Design the member that ties two neighbouring posts of a stone saw's stand at the top and carries the rail between them.

- The posts are 180 mm across the rail and 120 mm along it, with corners rounded to 16 mm. Their facing sides are 1,260 mm apart, and their tops are 1,330 mm above the floor.
- The rail rests on 180 x 120 mm pads. One pad lies on each post and one on your member at mid-length, all at post-top height. They are welded on and tapped for the rail's screws.
- A bridge travels along the rail. Its worst load on the middle pad is 10 kN downwards, with uneven sharing included.
- Sag here shows in the cut, so keep it under 0.2 mm.
- Wet stone dust covers everything.

We need 360 a year.

The load is small, so sag decides the section. I take a 180 x 180 x 8 mm hollow section, sawn square to 1,260 mm. The width matches the posts and puts a wall under each side of the middle pad.

With 10 kN at the middle and the ends taken as free to turn, it sags 0.09 mm, 0.015 mm of it in shear, and the stress is 3.15 kN m / 288,000 mm³ = 11 MPa. A 180 x 100 x 6 mm section would sag 0.38 mm in bending alone and miss the limit.

S235 is enough at that stress. The closed section also leaves no ledge inside for slurry once its ends are welded to the posts. The posts' rounded corners leave a groove at the end of each side wall, 2 mm wide inside and 16 mm outside. It must be filled with weld from top to bottom, as a plain fillet won't bridge it. There are no holes: the pad takes the rail's screws, so the beam needs only two saw cuts.

The part in OpenSCAD (millimetres):

```openscad
// Stand beam. Its length lies along x and z is up; the origin is at its middle, 90 mm below the post tops.

$fn = 96;

RAIL_W = 180;
POST = [RAIL_W, 120, 8];
POST_PITCH = 1380;
BAY = POST_PITCH - POST[1];
STAND_BEAM = [RAIL_W, 180, 8];

length = BAY;

module rounded_rectangle(w, h, r) {
    offset(r = r)
        square([w - 2 * r, h - 2 * r], center = true);
}

module box_tube(w, h, wall) {
    difference() {
        rounded_rectangle(w, h, 2 * wall);
        rounded_rectangle(w - 2 * wall, h - 2 * wall, wall);
    }
}

rotate([90, 0, 90])
    linear_extrude(height = length, center = true)
        box_tube(STAND_BEAM[0], STAND_BEAM[1], STAND_BEAM[2]);
```
